On a coding machine's lift, this part carries a slender 40 x 40 mm guide module, 1,885 mm long, along which a 5 kg head runs. All positions are from the middle of the lift's plate, which is 250 mm wide: four M8 screws at 105 mm either side and 20 mm above and below hold the part, and the module lies behind it, from 1,015 mm left to 870 mm right, with a slot for M4 nuts 20 mm above the middle. The head's 49 N acts as far out as 885 mm left. A 35 mm wide drag chain lies along the top from 298 mm right to the left (from 589 mm left on, a tray on the module carries it), a junction box is fixed on top at 377 and 503 mm right, and a chain bracket takes the front face from 200 to 245 mm right. Make 100 a year, light enough to lift quickly.

The beam has to be stiff in height and take fixings on three faces, so I saw it from stock 40 x 80 slotted profile in 6063-T6 and stand it on edge. Its slots take the M8 plate screws, the chain, the box and the bracket without more machining.

It is 1,100 long, from 587 left to 513 right. The right end just carries the junction box. On the left it stops short of the module, to save weight far out. With I about 7.8 x 10⁵ mm⁴, the head's 49 N at 885 mm lowers the beam's left end by about 0.07 mm.

Six M4 screws pass through the upper slot into the module's nuts, spaced to miss the lift's plate and the chain bracket. Their heads are sunk 14 mm. The groove is 12.2 deep, so each head gets a flat seat on the profile's core, not on the thin lips, and nothing stands out at the front.

The part in build123d (millimetres):

```python
"""Support beam. Its origin is the beam's own middle, 37 mm left of the middle of the lift's plate; x points right, y to the rear and z up."""

import math
from functools import cache
from build123d import *

UP = (0, 0, 1)
RIGHT = (1, 0, 0)
REAR = (0, 1, 0)
SIDES = (-1, 1)
CUT = Mode.SUBTRACT


def corners(along, across):
    return [(a * along / 2, b * across / 2) for a in SIDES for b in SIDES]


TAP_DRILL = {3: 2.5, 4: 3.3, 5: 4.2, 6: 5, 8: 6.8, 12: 10.2}
CLEARANCE = {3: 3.4, 4: 4.5, 5: 5.5, 6: 6.6, 8: 9}
COUNTERBORE = {3: 6.5, 4: 7.5, 5: 9.5, 6: 11, 8: 14}
PROFILE_4080 = (40, 2, 4.5, 10.2, 12.2)
SLOT, PROFILE_WALL = 8.2, 2
BEAM_W = 40
BEAM_SLOTS = (-20, 20)
BEAM_L = 1100
MODULE_BOLTS, MODULE_SEAT = (-500, -350, -200, 300, 400, 500), 14  # from the beam's middle; heads sunk in the upper slot, clear of the lift's plate and the chain bracket


def at(x, y, z, up=UP, along=None):
    """A place whose z points along up and whose x points along `along`."""
    return Plane((x, y, z), x_dir=along or (REAR if up[0] else RIGHT), z_dir=up).location


def boss(d, length, starts=((0, 0, 0),), way=UP, mode=Mode.ADD):
    with Locations(*[at(*p, way) for p in starts]):
        Cylinder(d / 2, length, align=(Align.CENTER, Align.CENTER, Align.MIN), mode=mode)


def drill(d, depth, starts=((0, 0, 0),), way=UP):
    boss(d, depth, starts, way, CUT)


def counterbore(m, head_depth, depth, starts, way, hole=None):
    drill(hole or CLEARANCE[m], depth, starts, way)
    drill(COUNTERBORE[m], head_depth, starts, way)


def outline(points):
    """A face through corners (x, y) or (x, y, radius)."""
    face = Face(Wire.make_polygon([p[:2] for p in points]))
    for radius in {p[2] for p in points if len(p) > 2}:
        spots = [p[:2] for p in points if p[2:] == (radius,)]
        face = face.fillet_2d(radius, [v for v in face.vertices() if any(math.dist((v.X, v.Y), p) < 1e-4 for p in spots)])
    return face if face.normal_at().Z > 0 else -face


@cache
def t_slot_section(cell, cells, lip, wide, deep):
    half, core, wall = cell / 2, cell / 2 - deep, PROFILE_WALL
    rows = [(k - (cells - 1) / 2) * cell for k in range(cells)]
    groove = [(half + 1, SLOT / 2), (half - lip, SLOT / 2), (half - lip, wide), (wide + wall, wide), (core, core - wall)]
    void = [(core - wall, half - core), (wide, half - wide - wall), (half - wall, half - wide - wall)]
    void += [(x, -y) for x, y in void[::-1]]
    pocket = max(half - wide - 2 * wall, 3)
    with BuildSketch(mode=Mode.PRIVATE) as section:
        RectangleRounded(cell, cell * cells, wall)
        with Locations(*[Location((0, y), a) for y in rows for a in (0, 180)], Location((0, rows[0]), -90), Location((0, rows[-1]), 90)):
            add(outline(groove + [(x, -y) for x, y in groove[::-1]]), mode=CUT)
        with Locations(*[(0, y + half) for y in rows[:-1]]):
            add(outline(void + [(-x, y) for x, y in void[::-1]]), mode=CUT)
        with Locations(*[(0, y) for y in rows]):
            Circle(TAP_DRILL[8] / 2, mode=CUT)
        if pocket > 3:
            with Locations(*corners(cell - 2 * wall - pocket, cell * cells - 2 * wall - pocket)):
                Rectangle(pocket, pocket, mode=CUT)
    return section.sketch


with BuildPart() as beam:
    extrude(Plane.YZ * t_slot_section(*PROFILE_4080), amount=BEAM_L / 2, both=True)
    counterbore(4, MODULE_SEAT, BEAM_W, [(x, -BEAM_W / 2, BEAM_SLOTS[1]) for x in MODULE_BOLTS], REAR)

result = beam.part
```
